A robot's cable hose leaves the top of its base through a gland and must be held upright higher up, before it arches over to the arm.

Datum: hose axis on the base's shelf, x toward the arm, mm.

- Four M4 threads in the shelf at x −21.5 and 23.5, y ±29.5
- Gland between them: hexagon 50 across flats, corners at x 0, y ±29, 14 high; above it a ring 53 across, which the post is lowered over
- Two M4 cap screws, which hold another clamp under the shelf: heads on top of the shelf at x 7, y ±34, 7 across and 4 high
- From x 38 on, the base rises again to height 45
- Hose clamp at height 295 to 325, its flat back at x −40, held by two M4 screws from behind at y ±9, height 310
- A machine wall may stand at x −47; screw heads must clear it
- The arm turns about an axis at x 115. Its hub and stop sweep a radius of 90 from height 33 up; at 132° to either side its beam, 88 wide, stands beside the post from height 54 up
- A hand may push the clamp backward with 150 N
- 200 a year

The push makes 150 × 0.31 = 46.5 N m at the shelf. With the screws 45 mm apart, each of the two front feet is pulled up with about 520 N. It pries on its inner edge, 8.5 mm from the outer edge of the screw's head, so the screw holds 520 × 16.3 / 8.5, about 1000 N; an M4 of class 8.8 is good for 5000. The foot there is 19 mm wide, and the cheek pulls 7.8 mm from the screw head's edge: in 2.5 mm sheet that is about 200 MPa, against 355 for S355. In 2 mm it would pass 300.

So the post is one laser-cut blank, bent into a channel: a back at x −42.5 and two cheeks 84 mm apart outside. The back leaves 4.5 mm to the wall for low screw heads. Four feet bend inward from the cheeks, with a gap between each pair where the gland's corner sits.

The cheeks are deep at the foot, where the moment is greatest. They cut back sharply to a knee at height 48, clear of the turning arm, then taper to 9.5 mm at the top. Two windows lighten the back.

The model, in CadQuery:

```python
"""Hose post."""

import cadquery as cq

CLEARANCE = {3: 3.4, 4: 4.5, 5: 5.5, 6: 6.6, 10: 11}
POST_T, POST_BEND_R, POST_HALF, POST_BACK, POST_H = 2.5, 2.5, 42, -42.5, 325
POST_TOP_X = -33  # a flange wide enough for the brake's die
POST_KNEE, POST_KNEE_R, POST_TOE = (-12, 48), 35, (33, 10)
POST_FEET, POST_NOTCH, POST_FOOT_Y = ((-31, -12), (14, 33)), (-8, 19), 24.5
POST_SCREWS = [((a + b) / 2, side * 29.5) for a, b in POST_FEET for side in (-1, 1)]
POST_WINDOWS, POST_WINDOW_W = ((30, 195), (215, 285)), 50
CLAMP_Z = 310
SADDLE_SCREW_Y = 9

POST_BEND = POST_T + POST_BEND_R
SADDLE_SCREWS = [(side * SADDLE_SCREW_Y, CLAMP_Z) for side in (-1, 1)]  # their low heads stay clear of a wall that the base hangs on


def post_cheek():
    """A cheek seen from the side, above the bends of its feet."""
    (_, heel), (instep, _) = POST_FEET
    points = [(POST_BACK, POST_BEND), (heel, POST_BEND), (heel, POST_NOTCH[1] - 2), POST_NOTCH, (instep, POST_BEND), (POST_TOE[0], POST_BEND),
              POST_TOE, POST_KNEE, (POST_TOP_X, POST_H), (POST_BACK, POST_H)]
    return (
        cq.Sketch()
        .polygon([*points, points[0]])
        .vertices(cq.selectors.NearestToPointSelector((*POST_KNEE, 0)))
        .fillet(POST_KNEE_R)
        .reset()
    )


def post_openings():
    openings = (
        cq.Workplane("YZ", origin=(POST_BACK, 0, 0))
        .pushPoints(SADDLE_SCREWS)
        .circle(CLEARANCE[4] / 2)
        .extrude(POST_T)
    )
    for low, high in POST_WINDOWS:
        window = (
            cq.Workplane()
            .box(POST_T, POST_WINDOW_W, high - low, centered=(False, True, False))
            .edges("|X")
            .fillet(10)
            .translate((POST_BACK, 0, low))
        )
        openings = openings.union(window)
    return openings


def post_foot(start, end):
    length = end - start
    return (
        cq.Workplane()
        .box(length, 2 * POST_HALF, 4 * POST_BEND, centered=(False, True, False))
        .edges("|X")
        .fillet(POST_BEND)
        .faces("|X")
        .shell(-POST_T)
        .intersect(cq.Workplane().box(length, 2 * POST_HALF, POST_BEND, centered=(False, True, False)))
        .cut(cq.Workplane().box(length, 2 * POST_FOOT_Y, POST_BEND, centered=(False, True, False)))
        .translate((start, 0, 0))
    )


post = (
    cq.Workplane()
    .box(3 * POST_HALF, 2 * POST_HALF, POST_H, centered=(False, True, False))
    .edges("|Z")
    .fillet(POST_BEND)
    .faces("|Z")
    .shell(-POST_T)
    .translate((POST_BACK, 0, 0))
    .intersect(cq.Workplane("XZ").placeSketch(post_cheek()).extrude(POST_HALF + 1, both=True))
    .cut(post_openings())
)
for start, end in POST_FEET:
    post = post.union(post_foot(start, end))

result = post.cut(cq.Workplane().pushPoints(POST_SCREWS).circle(CLEARANCE[4] / 2).extrude(POST_T))
```
